The front cover of a mobile robot's body. x is from the middle, positive to the robot's left, y ahead of the robot's centre, z from the floor.

- Outside follows the bumper: x ±253, y 403.5, corners of 60 mm radius. From z 33.5 to 171, back to a seam at y 150.
- Posts inside the flanks have M4 threads at y 162 and 262, z 60 and 140.
- A raised bumper and charging block need the front edge open over x ±131, up to z 60.
- Scanner, 51 mm square, centred at y 368, rises through the top.
- An inner hood, held by the frame, ends 0.5 mm above the top. Its walls stand at x ±222 as far as y 301, then slant in to x ±32 at y 352.
- Sounder behind x -65, z 103.5, 42 mm across.
- Stop button, 30 mm, on the diagonal of the corner at negative x, z 140, in a welded-in pocket 47 wide and 52 high.
- Knocks from feet and trolleys. 400 a year.

Four hundred covers don't pay for a drawing die, so the rounded corners must come from flat sheet. I use one laser-cut blank of 1.52 mm DC01. The front flange has a wing at each end, rolled to 60 mm radius first. Then front and flanks are bent down, and each wing's end is welded to its flank. Slots 1.5 mm wide free the bends at the corners, and a fine seam stays under the top there.

The top is cut away for the hood and scanner. Its edge lies at x ±214, so it tucks 8 mm under the hood's side walls. Under the slanting ones it tucks 4 mm, and the scanner gets 1.5 mm a side.

The front notch is 262 mm wide and ends at z 60. The sounder speaks through 37 holes of 2.4 mm in a patch 31 mm across. The button's window is cut through the rolled corner, 50 mm high, to suit its pocket. Eight 4.5 mm holes take the screws.

The part in CadQuery (millimetres):

```python
"""Front cover. Here the robot's front points to -y, and its left side is +x."""

import math
import cadquery as cq

SIDES = (1, -1)
THIN = 1.52
THIN_R = 1
CLEAR = {3: 3.4, 4: 4.5, 5: 5.5, 6: 6.6, 8: 9}
CORNER_X, CORNER_Y = 193, 343.5
BODY_R = 60
BODY_X, BODY_Y = CORNER_X + BODY_R, CORNER_Y + BODY_R
BUMPER_STEP = 26.5
NOTCH_X = 131
BODY_Z = 33.5
BODY_TOP = 171
RELIEF, EAR_INSET, WING_TURN = 1.5, 0.6, 89.7
WAIST_Y = 301
RECESS_Y = 352
SPEAKER_X, SPEAKER_Z, SPEAKER_RING, SPEAKER_HOLE = -65, 103.5, 4.8, 2.4
STOP_Z = 140
POCKET_TURN = 22
POCKET_H = 52
CUT = 1.1
NICK_H = 3
SCANNER = 51
SCANNER_Y = 368
SEAM_Y, LEDGE_X, COVER_SCREW_Z = 150, 214, (60, 140)  # rear seam, the top's inner edge, screw heights
POST_HOLE_Y = 12
END_POST_Y = 250


def polar(radius, degrees, x=0, y=0):
    return x + radius * math.cos(math.radians(degrees)), y + radius * math.sin(math.radians(degrees))


def bolt_circle(d, count, start=0, x=0, y=0):
    return [polar(d / 2, start + k * 360 / count, x, y) for k in range(count)]


END_COVER_Y = (SEAM_Y + POST_HOLE_Y, END_POST_Y + POST_HOLE_Y)
STOP_CORNER = cq.Plane(origin=(-CORNER_X, -CORNER_Y, STOP_Z), xDir=(0, 0, 1), normal=(-1, -1, 0))


def bent_flange(workplane, radius, z0, z1, length):
    """A flange with its bend and the strip of top behind it."""
    setback = THIN + THIN_R
    return (
        workplane.moveTo(radius, z0)
        .lineTo(radius, z1 - setback)
        .tangentArcPoint((radius - setback, z1), relative=False)
        .lineTo(0, z1)
        .lineTo(0, z1 - THIN)
        .lineTo(radius - setback, z1 - THIN)
        .tangentArcPoint((radius - THIN, z1 - setback), relative=False)
        .lineTo(radius - THIN, z0)
        .close()
        .extrude(length)
    )


def skin_quarter(radius, z0, z1, y_end):
    """Top, end flange and side flange of one quarter; the end flange's wing is rolled round the corner."""
    # The wing's end is welded to the side flange; that seam is drawn as a slit
    setback = THIN + THIN_R
    flat = radius - setback
    ear = radius - EAR_INSET
    top = (
        cq.Workplane("XY", origin=(0, 0, z1 - THIN))
        .moveTo(0, y_end)
        .lineTo(0, -CORNER_Y - flat)
        .lineTo(CORNER_X, -CORNER_Y - flat)
        .lineTo(CORNER_X, -CORNER_Y - ear)
        .threePointArc(polar(ear, -45, CORNER_X, -CORNER_Y), (CORNER_X + ear, -CORNER_Y))
        .lineTo(CORNER_X + flat, -CORNER_Y)
        .lineTo(CORNER_X + flat, y_end)
        .close()
        .extrude(THIN)
    )
    reliefs = cq.Workplane("XY", origin=(0, 0, z1 - 2 * THIN))
    end_relief = (
        reliefs.center(CORNER_X + RELIEF / 2, -CORNER_Y - radius)
        .slot2D(2 * (setback + RELIEF), RELIEF, 90)
        .extrude(3 * THIN)
    )
    side_relief = (
        reliefs.center(CORNER_X + radius, -CORNER_Y - RELIEF / 2)
        .slot2D(2 * (setback + RELIEF), RELIEF)
        .extrude(3 * THIN)
    )
    end_plane = cq.Plane(origin=(0, -CORNER_Y, 0), xDir=(0, -1, 0), normal=(-1, 0, 0))
    end_flange = bent_flange(cq.Workplane(end_plane), radius, z0, z1, -CORNER_X)
    side_flange = bent_flange(
        cq.Workplane("XZ", origin=(CORNER_X, -CORNER_Y, 0)), radius, z0, z1, -(CORNER_Y + y_end)
    )
    wing = (
        cq.Workplane("YZ", origin=(CORNER_X, -CORNER_Y, 0))
        .moveTo(-radius, z0)
        .lineTo(-radius + THIN, z0)
        .lineTo(-radius + THIN, z1 - setback)
        .lineTo(-radius, z1 - setback)
        .close()
        .revolve(WING_TURN, (0, 0, 0), (0, 1, 0))
    )
    return top.cut(end_relief).cut(side_relief).union(end_flange).union(side_flange).union(wing)


def end_cover():
    cover = skin_quarter(BODY_R, BODY_Z, BODY_TOP, -SEAM_Y - 0.5)
    screw_holes = (
        cq.Workplane("YZ", origin=(BODY_X, 0, 0))
        .pushPoints([(-y, z) for y in END_COVER_Y for z in COVER_SCREW_Z])
        .circle(CLEAR[4] / 2)
        .extrude(3, both=True)
    )
    nick = (
        cq.Workplane("XY")
        .box(CUT, 4, NICK_H, centered=False)
        .translate((CORNER_X - CUT, -BODY_Y - 1, BODY_Z))
    )
    slot = SCANNER / 2 + 1.5
    opening = (
        cq.Workplane("XY", origin=(0, 0, BODY_TOP))
        .polyline([
            (-1, 0),
            (-1, -SCANNER_Y - slot),
            (slot, -SCANNER_Y - slot),
            (slot, 3 - RECESS_Y),
            (LEDGE_X, 2 - WAIST_Y),
            (LEDGE_X, 0),
        ])
        .close()
        .extrude(-3)
    )
    for x, y, radius in (
        (slot, -SCANNER_Y - slot, 5),
        (slot, 3 - RECESS_Y, 3),
        (LEDGE_X, 2 - WAIST_Y, 8),
    ):
        opening = opening.edges(cq.selectors.NearestToPointSelector((x, y, BODY_TOP - 1.5))).fillet(radius)
    cover = cover.cut(screw_holes).cut(nick).cut(opening).mirror("YZ", union=True)

    # window of the stop button, cut in the flat, so its sides point at the corner's centre
    near, far = BODY_R - 12, BODY_R + 2
    sections = [
        cq.Sketch()
        .rect(POCKET_H - 2, 2 * out * math.tan(math.radians(POCKET_TURN)))
        .vertices()
        .fillet(4)
        .moved(cq.Location(cq.Vector(0, 0, out)))
        for out in (near, far)
    ]
    window = cq.Workplane(STOP_CORNER).placeSketch(*sections).loft(ruled=True)
    return cover.cut(window)


front = cq.Workplane("XZ", origin=(0, -BODY_Y, 0))
notch = front.rect(2 * NOTCH_X, 2 * (BODY_Z + BUMPER_STEP)).extrude(3, both=True)
nicks = (
    front.pushPoints([(s * (NOTCH_X - CUT / 2), 0) for s in SIDES])
    .rect(CUT, 2 * (BODY_Z + BUMPER_STEP + NICK_H))
    .extrude(3, both=True)
)
rings = [p for k in (1, 2, 3) for p in bolt_circle(2 * k * SPEAKER_RING, 6 * k, 0, SPEAKER_X, SPEAKER_Z)]
speaker = (
    front.pushPoints([(SPEAKER_X, SPEAKER_Z), *rings])
    .circle(SPEAKER_HOLE / 2)
    .extrude(3, both=True)
)

result = end_cover().cut(notch).cut(nicks).cut(speaker)
```
